Under the body of a 1.7 kg quadcopter, four arms radiate from the centre, and this part closes the joint from below by holding their inner ends up against the body's bottom plate. From the craft's centre, four M3 screws pass up through it at x ±35.5, y ±28.3 mm; each arm ends 11.4 mm inboard of its screw, on the line to the centre, and at full thrust presses down there with about 70 N. A spare strap of 20 mm webbing must be able to pass through at x ±25.5 mm, its width along y, and only 5.1 mm lies between the arms' underside and the ground, with nothing allowed to hang lower; 2,000 are needed a year.

The job is to resist prying in very little height, so a flat plate is enough. It is routed from 2.5 mm phenolic laminate, with the screw heads sunk flush in 6.8 mm countersinks. That leaves over 2 mm to the ground.

The outline is an X with broad, curved flanks. Where an arm's end presses, the leg is about 16 mm wide, so the stress is 70 x 11.4 / (16 x 2.5² / 6) = 48 MPa. The laminate takes about 100 MPa. A hard landing can use up that margin, and the brace may then crack.

Each screw hole keeps almost 5 mm from its centre to the nearest edge, so 1.5 mm of laminate remains beside the countersink. Two slots of 23 x 2.5 mm pass the webbing. About 15 mm of plate remains past each end of a slot, which carries the bending on from leg to leg.

The part in CadQuery (millimetres):

```python
"""Centre brace, drawn upside down: z = 0 is the face that lies against the arms, and the countersinks open at the top, which faces the ground in use."""

import math
import cadquery as cq

PLATE_T = 2.5
MOTOR_X, MOTOR_Y = 114.5, 91.5
ARM_R = math.hypot(MOTOR_X, MOTOR_Y)
ROOT_R = 45.4
ROOT_X, ROOT_Y = ROOT_R * MOTOR_X / ARM_R, ROOT_R * MOTOR_Y / ARM_R
M3_HOLE = 3.2
SINK_D = 6.8
SLOT_L = 23
SLOT_W = 2.5
SLOT_X = 25.5
SIDES = (1, -1)
CORNERS = [(1, -1), (-1, -1), (-1, 1), (1, 1)]
BRACE_EDGE = [(0, -6, 45), (37.5, -36.3, 5.3), (43.3, -28.2, 4.6), (24.5, 0, 33), (43.3, 28.2, 4.6), (37.5, 36.3, 5.3), (0, 6, 45)]


def both_sides(half):
    """A whole outline from its half on +x."""
    return [*half, *[(-p[0], *p[1:]) for p in reversed(half) if p[0]]]


def rounded(points):
    """A closed outline through corners (x, y, radius), each rounded by its own radius."""
    corners = []
    for before, at, after in zip([points[-1], *points], points, [*points[1:], points[0]]):
        p, r = cq.Vector(*at[:2]), at[2]
        a, b = (cq.Vector(*before[:2]) - p).normalized(), (cq.Vector(*after[:2]) - p).normalized()
        half = a.getAngle(b) / 2
        reach = r / math.tan(half)
        corners.append((p + a * reach, p + (a + b).normalized() * (r / math.sin(half) - r), p + b * reach))
    last = corners[-1][2]
    outline = cq.Workplane("XY").moveTo(last.x, last.y)
    for start, middle, end in corners:
        outline = outline.lineTo(start.x, start.y).threePointArc((middle.x, middle.y), (end.x, end.y))
    return outline.close()


ROOT_POSTS = [(a * ROOT_X, b * ROOT_Y) for a, b in CORNERS]

brace = (
    rounded(both_sides(BRACE_EDGE))
    .extrude(PLATE_T)
    .faces(">Z")
    .workplane(origin=(0, 0, PLATE_T))
    .pushPoints([(side * SLOT_X, 0) for side in SIDES])
    .slot2D(SLOT_L, SLOT_W, 90)
    .cutThruAll()
    .pushPoints(ROOT_POSTS)
    .cskHole(M3_HOLE, SINK_D, 90)
)

result = brace
```
